Twelve return springs of a clutch piston, 8.4 mm outside, of 1.4 mm wire, stand evenly on a circle of 31 mm radius, and a ring at each end has to keep them there at up to 7,000 rpm. Each ring lies on a flat steel face that is free from radius 26.4 to 35.5 mm, and carries up to about 113 N from each spring. The springs and both rings must reach the assembly line as one pack that can be picked up; with two rings to a clutch, that makes 600,000 a year, all working in hot transmission fluid.

The ring only locates springs; the flat face behind it takes their force. Soft DC01 strip, 0.8 mm thick, is enough, and it draws well. A progressive die pierces the bore, draws the collars and blanks the ring, 53.3 mm inside and 70.7 mm outside, within the flat.

Each spring stands over a collar 5.4 mm across, with 0.1 mm a side inside the coil. The collars rise 1.8 mm above the sheet, just past the first wire, and their wall thins to 0.4 mm as they are drawn.

Every second collar is flared to 6.2 mm once the springs are on. That is wider than the 5.6 mm inside the coil, so six springs tie the two rings together and the other six are caged between them. Both ends use the same ring.

The part in FreeCAD (millimetres):

```python
"""Spring retainer."""

import math

import FreeCAD as App
import Part
from FreeCAD import Vector

SPRINGS = 12
SPRING_R = 31
WIRE = 1.4
RETAINER_T, RETAINER_W, COLLAR_HOLE, COLLAR_H = 0.8, 8.7, 4.6, 1.8
FLARE = 0.4  # every second spring is staked to both retainers, by collars flared over its end coils; that cages the others


def collar(flare):
    """A drawn collar of the retainer; it shortens as it is flared."""
    inside = [(COLLAR_HOLE / 2, 0), (COLLAR_HOLE / 2, RETAINER_T + WIRE / 2), (COLLAR_HOLE / 2 + flare, RETAINER_T + COLLAR_H - flare / 5)]
    if not flare:
        inside = [inside[0], inside[-1]]  # a straight collar has no bend
    outside = [(r + RETAINER_T / 2, z) for r, z in inside]
    points = [Vector(r, 0, z) for r, z in outside + inside[::-1]]
    profile = Part.Face(Part.makePolygon(points + points[:1]))
    return profile.revolve(Vector(0, 0, 0), Vector(0, 0, 1), 360)


retainer = Part.makeCylinder(SPRING_R + RETAINER_W / 2, RETAINER_T).cut(
    Part.makeCylinder(SPRING_R - RETAINER_W / 2, RETAINER_T)
)
holes = []
collars = []
for start, spread in (0, FLARE), (360 / SPRINGS, 0):
    tube = collar(spread)
    for i in range(SPRINGS // 2):
        angle = math.radians(start + i * 360 / (SPRINGS // 2))
        centre = Vector(SPRING_R * math.cos(angle), SPRING_R * math.sin(angle), 0)
        # the plate is opened to the outside of the collar, which fills the rest
        holes.append(Part.makeCylinder(COLLAR_HOLE / 2 + RETAINER_T / 2, RETAINER_T, centre))
        collars.append(tube.translated(centre))

retainer = retainer.cut(holes).multiFuse(collars).removeSplitter()

result = retainer
Part.show(result)
```
